Could you do the lid for the cleaning opening in our oil and fuel tanks? It is opened perhaps once a year to reach the strainer or wipe out the tank.

The opening has a steel ring welded round it, 100 mm inside and 140 mm outside, with six M6 threads evenly spaced on a 120 mm circle. A rubber gasket of the ring's shape lies on it, 2 mm thick, to be squeezed to 1.7 mm. On one tank a pump hangs 35 mm above the ring's top face, and a spanner still has to reach the screws.

The machine works on 50° banks, so oil or diesel can stand against the lid with up to 0.4 m of head. It sits in a wet, dirty engine bay. 120 a year.

The liquid hardly loads it: 0.4 m of oil is 3.4 kPa, or 27 N over the opening. What matters is an even squeeze on the gasket between screws that stand 60 mm apart. A flat disc of 3 mm stainless steel 304 is stiff enough for that, where thin sheet would bow up between them.

It is laser-cut to 140 mm, flush with the ring, with six 6.6 mm holes on the 120 mm circle. It stays flat, with no rim or handle, because a pump is only 35 mm above the ring. With gasket and lid in place there are still 30 mm for screw heads and a spanner.

The stainless steel stays bare on both sides. Paint would chip under the screws, and zinc plating must not be used: the same lid closes the fuel tank, where diesel takes up zinc as soaps that clog the filter and the injectors.

The model, in CadQuery:

```python
"""Hand hole lid."""

import cadquery as cq

GAUGE_11 = 3.04
CLEAR = {3: 3.4, 4: 4.5, 5: 5.5, 6: 6.6, 8: 9, 10: 11, 12: 13.5, 14: 15.5, 16: 17.5}
HAND_HOLE = (100, 140)
HAND_SCREWS = (120, 6)


def make_hand_hole_lid():
    return (
        cq.Workplane("XY")
        .circle(HAND_HOLE[1] / 2)
        .polarArray(HAND_SCREWS[0] / 2, 0, 360, HAND_SCREWS[1])
        .circle(CLEAR[6] / 2)
        .extrude(GAUGE_11)
    )


result = make_hand_hole_lid()
```
